This seal makes the air cushion in a pneumatic cylinder. Near the end of the stroke a fixed brass spigot, 9 mm in diameter with its tip tapered to 7.6 mm, enters a 10.5 mm bore in the piston's end. The seal must close the gap round it, so that the air outside the piston is trapped.

When the piston starts back, supply air comes through the hollow spigot into that bore. It must then pass the seal freely, or the piston starts slowly.

The seal lives in a groove in the bore, 13.6 mm in diameter, from 1.5 to 5.8 mm behind the piston's end face. It has to follow a spigot that is slightly off centre. Supply pressure is 0.8 MPa, speed up to 1.5 m/s, and temperature 5 to 60 °C. The yearly need is 4,000.

One ring has to be both seal and check valve, so I let it float. Nitrile suits air and grease at these temperatures, and the shape presses in a simple mould.

The lip is 8.4 mm in diameter and grips the 9 mm spigot by 0.3 mm all round. A funnel, 10.4 mm wide at its mouth, catches the tapered tip. The body is 13 mm across in the 13.6 mm groove. Stretching the lip pushes the outside out by 0.2 mm at most, so the ring can still centre itself.

It is 3.9 mm thick in a 4.3 mm groove and so slides by 0.4 mm. Trapped air pushes its plain inner face against the groove's wall, and that seals. Supply air pushes it the other way. There, four notches 0.8 mm deep in the outer face meet four flats on the rim, and the air goes round the ring. The rim left between the flats guides it.

CAD program (build123d, mm):

```python
"""Cushion seal. Four lands guide it in its groove. Its flat face seals; pushed the other way, it lets air by through flutes and notches."""

import math
from build123d import *

SPIGOT_D = 9
CUSHION_BORE = 10.5
CUSHION_GROOVE_D = 13.6


def outline(corners):
    """A sketch through corners (u, v), or (u, v, radius) where they are rounded."""
    points = [c[:2] for c in corners]
    turn = sum(a[0] * b[1] - a[1] * b[0] for a, b in zip(points, points[1:] + points[:1]))
    with BuildSketch() as sketch:
        Polygon(*(points if turn > 0 else points[::-1]), align=None)
        for radius in sorted({c[2] for c in corners if len(c) > 2}):
            rounded = [c[:2] for c in corners if c[2:] == (radius,)]
            fillet([v for v in sketch.vertices() if any(math.dist((v.X, v.Y), p) < 1e-6 for p in rounded)], radius)
    return sketch.sketch


def turned(profile):
    """A solid of revolution about z from (radius, z) corners."""
    with BuildPart() as part:
        revolve(Plane.XZ * outline(profile), Axis.Z)
    return part.part


CUSHION_SEAL_D, CUSHION_SEAL_H = 13, 3.9  # it floats in its groove, also when the spigot has stretched it


def cushion_seal_profile():
    lip, r = SPIGOT_D / 2 - 0.3, CUSHION_SEAL_D / 2
    return [(lip + 0.6, 0), (r, 0), (r, CUSHION_SEAL_H), (lip + 1, CUSHION_SEAL_H), (lip, 1.6), (lip, 1.2)]


with BuildPart() as part:
    add(turned(cushion_seal_profile()))
    with Locations((0, 0, CUSHION_SEAL_H)):
        with PolarLocations(CUSHION_BORE / 2, 4):
            Box(4, 4, 1.6, mode=Mode.SUBTRACT)
        with PolarLocations(CUSHION_GROOVE_D / 2, 4):
            Box(1.6, 4, 2 * CUSHION_SEAL_H, mode=Mode.SUBTRACT)

result = part.part
```
